The lower half of a 3D camera's case carries the depth module, which looks straight down through it, and takes knocks as a robot's hand moves about; 3,000 a year, indoors. With z = 0 at the underside, the upper half meets it at z = 17 with an outline of 206 × 58 mm and 4 mm corners, and brings four 2.9 mm tapping screws that reach 10 mm below that seam at x = ±92.5, y = ±18.5. The module measures 120 × 28 × 18 mm, weighs 190 g, sits in the middle with its glass down and needs a clear view of 105 × 15 mm; its leads leave at one end.

A thin box with bosses and locating pegs, 3,000 times a year, is a moulding. ABS is tough enough for knocks and takes tapping screws without inserts.

Walls and floor are 2.5 mm, with 1.2° of draft from the seam. The window is 110 × 18 mm, and the module rests on the floor round it. Eight pegs 3 mm high, two at each corner, place the module while its adhesive sets. They leave it 0.25 mm on each side at the floor, or 0.5 mm in 120 mm. An ABS moulding varies by about ±0.3 mm over that length, so the tightest tray still leaves 0.2 mm in all. With only 0.05 mm on each side, the module would jam above the floor in some trays.

The screw bosses stand free of the walls, so the outside shows no sink marks from thick corners. They taper from 6.6 mm at the floor to 6 mm. Their pilot holes are 2.3 mm wide and 13.5 mm deep, which leaves 3.5 mm under the screws' tips. Along the seam the outside steps in by 0.8 mm over a height of 1.2 mm. The groove hides a small mismatch between the halves.

The model, in CadQuery:

```python
"""Camera tray. The underside, the brief's z = 0, lies at z = -63 here, and the seam at z = -46."""

import math
import cadquery as cq

DRAFT = 1.2
CAMERA_LONG = 206
CAMERA_DEEP = 58
CAMERA_WALL = 2.5
CAMERA_CORNER = 4
CAMERA_SEAM = -46
CAMERA_BOTTOM = -63
REVEAL = 1.2
REVEAL_DEEP = 0.8
CAMERA_SCREWS = (185, 37)
WINDOW, SENSOR = (110, 18), (120, 28, 18)
CAMERA_PILOT = (2.3, 13.5)
UP, DOWN = cq.Vector(0, 0, 1), cq.Vector(0, 0, -1)


def tan(degrees):
    return math.tan(math.radians(degrees))


def above(z):
    return cq.Workplane("XY", origin=(0, 0, z))


def rounded(length, width, radius):
    return cq.Sketch().rect(length, width).vertices().fillet(radius)


def cones(points, z, radius, end_radius, height, direction):
    cone = cq.Solid.makeCone(radius, end_radius, height, cq.Vector(0, 0, 0), direction)
    return above(z).pushPoints(points).eachpoint(lambda loc: cone.moved(loc), True)


def camera_spots():
    return [(x * CAMERA_SCREWS[0] / 2, y * CAMERA_SCREWS[1] / 2) for x in (-1, 1) for y in (-1, 1)]


def camera_prism(inset, to_z):
    """The camera's plan, drawn in from the seam by the draft."""
    plan = rounded(CAMERA_LONG - 2 * inset, CAMERA_DEEP - 2 * inset, CAMERA_CORNER - inset / 2)
    return above(CAMERA_SEAM).placeSketch(plan).extrude(to_z - CAMERA_SEAM, taper=DRAFT)


def camera_pilots():
    d, depth = CAMERA_PILOT
    return cones(camera_spots(), CAMERA_SEAM, d / 2, d / 2 - depth * tan(0.6), depth, DOWN)


def camera_tray_body(inset):
    tray = camera_prism(inset, CAMERA_BOTTOM + inset)
    tray = tray.faces("<Z").edges().fillet(1.5 if not inset else 1)
    if not inset:  # the groove along the seam
        seam = above(CAMERA_SEAM - REVEAL)
        tray = tray.cut(seam.rect(CAMERA_LONG + 2, CAMERA_DEEP + 2).extrude(REVEAL + 1))
        plan = rounded(CAMERA_LONG - 2 * REVEAL_DEEP, CAMERA_DEEP - 2 * REVEAL_DEEP, CAMERA_CORNER - REVEAL_DEEP)
        tray = tray.union(above(CAMERA_SEAM - REVEAL).placeSketch(plan).extrude(REVEAL, taper=DRAFT))
    if inset:  # screw bosses, and pegs that locate the sensor
        tray = tray.cut(cones(camera_spots(), CAMERA_SEAM, 3, 3.3, 16, DOWN))
        x, y = SENSOR[0] / 2 + 1.25, SENSOR[1] / 2 + 1.25  # a peg's radius, and 0.25 of play for the moulding's tolerance
        pegs = [(u * a, v * b) for u, v in ((x, y - 4), (x - 6, y)) for a in (-1, 1) for b in (-1, 1)]
        tray = tray.cut(cones(pegs, CAMERA_BOTTOM + inset, 1, 0.85, 3, UP))
    return tray


def camera_window():
    return above(CAMERA_BOTTOM).placeSketch(rounded(*WINDOW, 4)).extrude(CAMERA_WALL, taper=-3)


result = (
    camera_tray_body(0)
    .cut(camera_tray_body(CAMERA_WALL))
    .cut(camera_pilots())
    .cut(camera_window())
)
```
